- A user sets angles on a dividing head by a graduated collar that turns with the handwheel. This ring stands still beside the collar and divides its lines further.
- Collar: 90 mm across, with 120 lines 3 degrees apart. One line stands for 2 minutes of arc. The two scales together must read to 15 seconds or finer.
- Seat: a spigot 49.9 mm across and 9.5 mm long, true to the collar.
- Room along the axis: 10.3 mm, from the spigot's shoulder to the collar.
- The ring is turned by hand for zeroing, then held by an M5 thumb screw, 22 mm long under its head, that presses on the spigot.
- Only finger force acts on it. Coolant and chips do reach it.
- 600 a year.

Reading to 15 seconds means splitting a 2 minute line into at least eight. I use twelve parts over eleven of the collar's lines, which reads 120 / 12 = 10 seconds.

The ring's lines are thus 2.75 degrees apart, 0.25 degrees less than the collar's. On 90 mm that difference is 0.2 mm, so the lines are cut only 0.15 mm wide and the user can see which pair meets. Every third line is longer. The ring has the collar's diameter, so the two scales lie flush.

It is 10 mm wide, which leaves 0.3 mm to the turning collar. The 50 mm bore slides on the spigot for zeroing, and the 20 mm wall gives the thumb screw a long thread.

Nothing loads it, so it is turned from free-cutting steel, which also engraves cleanly. Satin chrome keeps off coolant and glare.

The part in CadQuery (millimetres):

```python
"""Vernier ring."""

from math import radians, tan
import cadquery as cq

EDGE = 0.5
TICK_W, TICK_VEE, TICK_SHORT, TICK_LONG = 0.15, 60, 3, 4.5
TICK_DEEP = TICK_W / 2 / tan(radians(TICK_VEE / 2))

RING_X = 168
DIAL_X = 178
SPIGOT_D = 50
DIAL_D = 90
RING_W = DIAL_X - RING_X
RING_TICKS = [(135 + 3 * k * 11 / 12, TICK_SHORT if k % 3 else TICK_LONG) for k in range(13)]  # reads 10 seconds

ring = (
    cq.Workplane("XY")
    .circle(DIAL_D / 2)
    .circle(SPIGOT_D / 2)
    .extrude(RING_W)
    .faces("<Z or >Z")
    .edges(cq.selectors.RadiusNthSelector(0))
    .chamfer(EDGE)
    .faces("<Z or >Z")
    .edges(cq.selectors.RadiusNthSelector(-1))
    .chamfer(0.3)
)


def engrave(body, d, top, ticks):
    for angle, length in ticks:
        tick = (
            cq.Workplane("XY", origin=(0, 0, top))
            .transformed(rotate=(0, 0, angle))
            .polyline([(d / 2 - TICK_DEEP, 0), (d / 2 + TICK_DEEP, -TICK_W), (d / 2 + TICK_DEEP, TICK_W)])
            .close()
            .extrude(-length)
        )
        body = body.cut(tick)
    return body


ring = engrave(ring, DIAL_D, RING_W, RING_TICKS)
thumb_hole = cq.Workplane("XZ", origin=(0, 0, RING_W / 2)).circle(5 / 2).extrude(DIAL_D)

result = ring.cut(thumb_hole)
```
